A soft steel gear-unit shaft needs a hard running surface for its lip seal. Take the outer face of the shaft's ball bearing as z = 0, positive toward the open air.

The journal is 15.01 mm in diameter up to z = 6.5, then tapers to 14 mm at z = 7.5. The seal is a 20 × 30 × 5 NBR type with its lip at z = 2.5; it is pushed on last, from the air side. The customer's pulley, bore 14 mm, stops against your part at z = 7.5, so that end must be square. The other end backs the bearing's inner ring.

Speed reaches 5,600 rpm, with grease inside and factory dust outside. The part must not creep on the shaft under 360 N of thrust. Annual need: 3,000.

At 5,600 rpm the lip rubs at π × 0.020 × 93.3 = 5.9 m/s, with dust about, so the track must be hard. I use 100Cr6, turned from bar, hardened through and ground. The track is ground without feeding the wheel along it, since spiral marks would pump grease past the lip.

The outside is 20 mm for the seal, and the length is 7.5 mm, from bearing to pulley.

The bore is 14.99 mm, 0.02 mm under the journal. On a solid shaft that gives about 60 MPa of pressure, and at a friction of 0.12 it holds roughly 0.12 × 60 × π × 15 × 6.2 = 2,100 N, well above the thrust. The hoop stress is about 210 MPa, low for hardened steel.

The air-side end has a slim lead, 0.4 mm in radius over 1 mm of length, which leaves it 19.2 mm across. Alone that is too little: the free lip of a 20 mm seal is only about 19 mm across, so it can catch on the end's corner and be cut as it is pushed on. An end 18 mm across would clear it, with a lead of 1 mm in radius over 2 mm of length. But that lead would start at z = 5.5, and the seal's dust lip bears at z = 5.8 to 6.2: it would hang at least 0.15 mm clear of the slope and let dust in. In the 1.3 mm beyond the dust lip, the same lead would slope at 38°, and 30° is the usual limit.

So the seal goes on over a smooth fitting cone. The cone slides on the 14 mm shaft end, grows from 17 to 19.4 mm across over 5 mm, and butts against this part. It stands (19.4 − 19.2) / 2 = 0.1 mm proud of the corner all round, so the greased lip passes over the corner and lands on the lead. The cone is then drawn off, and the pulley's key goes into the shaft only after that, as it would block the cone. A spare seal needs the cone too, with the key taken out first. The end face stays flat and square for the pulley, and is 1.8 mm wide.

CAD program (CadQuery, mm):

```python
"""Seal sleeve. The shaft seal's track. It backs the rear bearing, and its outer end is the shoulder for the user's pulley. Here z = 0 is that outer end, and z runs toward the bearing, whose face is at z = 7.5: the other way round from the brief"""

import cadquery as cq

BEARING_PRESS = 0.01
BREAK = 0.3  # chamfer of small edges and hole mouths
REAR_BEARING = (15, 32, 9)
SHAFT_SEAL = (20, 30, 5)
SEAL_SINK = 0.3
WEB_T = 1.2
SHAFT_L = 25
SHAFT_OUT = 26
SLEEVE_PRESS, SLEEVE_LEAD, SLEEVE_LEAD_L = 0.02, 0.4, 1  # the lead ends short of the seal's dust lip; the seal goes on over a fitting cone
NECK_AT = SHAFT_L - SHAFT_OUT
SEAL_SEAT = SHAFT_SEAL[2] + SEAL_SINK
REAR_AT = SEAL_SEAT + WEB_T

inside, r, length = (REAR_BEARING[0] + BEARING_PRESS - SLEEVE_PRESS) / 2, SHAFT_SEAL[0] / 2, REAR_AT - NECK_AT
sleeve = (
    cq.Workplane("XZ")
    .polyline([
        (inside + BREAK, 0),
        (r - SLEEVE_LEAD, 0),
        (r, SLEEVE_LEAD_L),
        (r, length - BREAK),
        (r - BREAK, length),
        (inside + BREAK, length),
        (inside, length - BREAK),
        (inside, BREAK),
    ])
    .close()
    .revolve(360, (0, 0, 0), (0, 1, 0))
)

result = sleeve
```
